Background: a servo motor in a robot's arm drives three pairs of gears. This is the wheel of the first, fastest pair. Two robot axes use it, so 2,000 are needed a year.

Positions are along its shaft, from the inner end of a tapered bearing.

1. The motor's pinion has 15 teeth, module 1.25 and 25° pressure angle. Its teeth run from 3 to 23 mm, and the centres are 77.5 mm apart. The ratio is 109:15.
2. The motor peaks at 34 N m and reverses often.
3. The shaft's seat is 28.05 mm across and ends at a shoulder at 24 mm. It has a key 8 mm wide.
4. The wheel must hold the bearing's inner ring at 0 mm without touching the outer one, whose opening is about 42 mm.
5. A 64 mm pinion turns alongside, 103.75 mm from this shaft.
6. Oil bath.

The motor's peak becomes 34 × 109 / 15 = 247 N m here, which is 3.6 kN at the teeth. The wheel is 16MnCr5, turned, hobbed and case-hardened, with ground flanks and bore.

With 109 teeth it measures 138.75 mm across. It passes the neighbouring pinion with 103.75 − 69.4 − 32 = 2.4 mm to spare, so the rim can't grow. The teeth are 18 mm wide, 1 mm short of the pinion at each end.

A 28 mm bore on the 28.05 mm seat gives a shrink fit. At 133 MPa or more, and without the keyway's 8 mm, it holds 133 × 0.12 × (π × 28 − 8) × 22.3 × 14 = 400 N m, and the key only backs it up.

The hub is 52 mm across and fills the 24 mm between bearing and shoulder. Its last 2 mm step down to 39 mm, so it presses on the bearing's inner ring and stays inside the outer one.

CAD program (CadQuery, mm):

```python
"""First wheel. It stands on z = 30, which is the brief's 0 mm; z rises towards the shaft's shoulder."""

import math
import cadquery as cq

TRAIN_FLOOR = 30
PRESSURE_ANGLE, BACKLASH = 25, 0.05
MODULE, COUNT = 1.25, 109
TEETH_LOW, TEETH_HIGH = 34, 52
TOP = 54
FIRST_SEAT = 28
FIRST_KEYWAY = (8, 17.3)
EDGE, BORE_EDGE = 0.6, 0.8


def polar(r, angle):
    return (r * math.cos(math.radians(angle)), r * math.sin(math.radians(angle)))


def toothed(sketch):
    """The outline of an involute gear, with a tooth on +x."""
    pitch_r = MODULE * COUNT / 2
    base, root, tip = pitch_r * math.cos(math.radians(PRESSURE_ANGLE)), pitch_r - 1.25 * MODULE, pitch_r + 1.1 * MODULE

    def involute(r):
        return math.tan(math.acos(base / r)) - math.acos(base / r)

    def half(r):
        return math.degrees((math.pi / 2 - BACKLASH / MODULE) / COUNT + involute(pitch_r) - involute(r))

    flank = [root + (tip - root) * (j / 6) ** 2 for j in range(7)]
    for k in range(COUNT):
        middle = 360 * k / COUNT
        rising = [polar(r, middle - half(r)) for r in flank]
        falling = [polar(r, middle + half(r)) for r in reversed(flank)]
        sketch = sketch.lineTo(*rising[0]) if k else sketch.moveTo(*rising[0])
        sketch = (
            sketch.spline(rising[1:], includeCurrent=True)
            .lineTo(*falling[0])
            .spline(falling[1:], includeCurrent=True)
        )
    return sketch.close()


# The blank, with a chamfer on each edge that a tool reaches from an end
rim_r = MODULE * (COUNT + 2) / 2
bore_r = FIRST_SEAT / 2
blank = (
    cq.Workplane("XZ")
    .polyline([
        (39 / 2 - EDGE, TRAIN_FLOOR),
        (39 / 2, TRAIN_FLOOR + EDGE),
        (39 / 2, 32),
        (52 / 2 - EDGE, 32),
        (52 / 2, 32 + EDGE),
        (52 / 2, TEETH_LOW),
        (rim_r - EDGE, TEETH_LOW),
        (rim_r, TEETH_LOW + EDGE),
        (rim_r, TEETH_HIGH - EDGE),
        (rim_r - EDGE, TEETH_HIGH),
        (52 / 2, TEETH_HIGH),
        (52 / 2, TOP - EDGE),
        (52 / 2 - EDGE, TOP),
        (bore_r + BORE_EDGE, TOP),
        (bore_r, TOP - BORE_EDGE),
        (bore_r, TRAIN_FLOOR + BORE_EDGE),
        (bore_r + BORE_EDGE, TRAIN_FLOOR),
    ])
    .close()
    .revolve(360, (0, 0, 0), (0, 1, 0))
)

keyway = (
    cq.Workplane("XY", origin=(0, 0, TRAIN_FLOOR))
    .box(FIRST_KEYWAY[1], FIRST_KEYWAY[0], TOP - TRAIN_FLOOR, centered=(False, True, False))
)

# Everything outside the teeth
gaps = toothed(
    cq.Workplane("XY", origin=(0, 0, TEETH_LOW)).circle(MODULE * (COUNT / 2 + 3))
).extrude(TEETH_HIGH - TEETH_LOW)

result = blank.cut(keyway).cut(gaps)
```
